The robot's face: it covers the front, shows the screen and lets a stereo camera look out. Measure x from the centre line, z from the ground.

- It fits between posts facing each other at x = ±165, under a rail at z = 550; a lower panel meets it at z = 217
- Bars behind, with M4 threads at (±157.5; 239, 476, 535)
- Screen body 229 x 149, glass 213 x 131, centre z = 395.5; its bracket has M4 nuts at (±126.5; 348, 443)
- Camera pane 262 x 70, centre z = 281; camera bracket with M3 nuts at (±34; 234)
- Two smoked panes bonded behind. Visible fields: upper, (±161.5; 487), (±161.5; 508), (±98; 539); lower, top edge z = 228 out to ±161.5, continuing into the lower panel

Screen and camera weigh 0.75 kg. Rain. Ten a year.

Everything here is an opening or a hole in one plane, so a flat laser-cut sheet does it: 5052-H32, 2 mm, powder-coated against the weather. It is 329 mm wide, 0.5 mm clear of each post, and reaches from 217.25 to 549.5 mm, which leaves narrow seams.

The openings leave lands behind them for seals. The screen shows through 214 x 132 mm, 0.5 mm round the glass, with at least 7.5 mm of land for a gasket. The camera's opening, 242 x 62, leaves 10 mm at the ends and 4 mm above and below for bonding its pane. The lower smoked field simply runs out through the bottom edge.

Six 4.5 mm holes meet the bars; four more and two of 3.4 mm carry the brackets, so screen and camera come off with the panel. Beside the smoked fields only 3 mm of sheet remain. These strips bend easily until the panes are bonded on, so the panel needs care before that.

The part in CadQuery (millimetres):

```python
"""Front panel. Its origin lies on the centre line, 217 above the ground, in the panel's back face."""

import cadquery as cq

SIDES = (1, -1)


def pairs(*spots):
    """Each spot and its mirror image across the centre plane."""
    return [(side * x, *rest) for side in SIDES for x, *rest in spots]


def grid(x, y, dx, dy):
    return [(x + i * dx / 2, y + j * dy / 2) for i in SIDES for j in SIDES]


CLEAR = {3: 3.4, 4: 4.5, 5: 5.5, 6: 6.6, 8: 9}
HALF = 185
PROFILE = 20
INNER = HALF - PROFILE
BAY_Z = 570
WAIST_Z = BAY_Z - PROFILE
BAR = 15
BAR_X = INNER - BAR / 2
SHEET = 2
SEAM = 0.5
PANEL_HALF = INNER - SEAM
SPLIT_Z = 217
FRONT_SCREW_ZS = (239, 476, 535)
BROW, SMILE = (487, 508, 539), (228, 207, 177)  # heights of each dark opening's long edge, corners and short edge
DARK_HALF, DARK_SHORT, DARK_R = 161.5, 98, 9
SCREEN_W, SCREEN_H, SCREEN_Z = 214, 132, 395.5
SCREEN_SCREWS = grid(0, SCREEN_Z, 253, 95)
WINDOW_W, WINDOW_H, WINDOW_Z = 242, 62, 281
STEREO_FOOT = pairs((34, 234))


def upright(height=0, y=0):
    """A workplane that faces ahead; its heights count from that far below the piece's origin."""
    return cq.Workplane("XZ", origin=(0, y, -height))


def oblong(w, h, r, z):
    """A sheet-thick rectangle with rounded corners, centred at height z."""
    return upright(SPLIT_Z).pushPoints([(0, z)]).rect(w, h).extrude(SHEET).edges("|Y").fillet(r)


def dark_opening(heights):
    long, corner, short = heights
    flank = [(DARK_HALF, long), (DARK_HALF, corner), (DARK_SHORT, short)]
    return (
        upright(SPLIT_Z)
        .polyline([*flank, *[(-x, z) for x, z in flank[::-1]]])
        .close()
        .extrude(SHEET)
        .edges("|Y")
        .filter(lambda e: abs(e.Center().x) > DARK_SHORT + 1)
        .fillet(DARK_R)
        .edges("|Y")
        .filter(lambda e: abs(e.Center().x) < DARK_SHORT + 1)
        .fillet(2 * DARK_R)
    )


def panel_blank(low, high):
    return oblong(2 * PANEL_HALF, high - low, 1, (low + high) / 2)


panel = (
    panel_blank(SPLIT_Z + SEAM / 2, WAIST_Z - SEAM)
    .cut(dark_opening(BROW))
    .cut(dark_opening(SMILE))
    .cut(oblong(SCREEN_W, SCREEN_H, 2, SCREEN_Z))
    .cut(oblong(WINDOW_W, WINDOW_H, 1, WINDOW_Z))
)
screws = SCREEN_SCREWS + pairs(*[(BAR_X, z) for z in FRONT_SCREW_ZS])
panel = panel.cut(upright(SPLIT_Z).pushPoints(screws).circle(CLEAR[4] / 2).extrude(SHEET))
panel = panel.cut(upright(SPLIT_Z).pushPoints(STEREO_FOOT).circle(CLEAR[3] / 2).extrude(SHEET))

result = panel
```
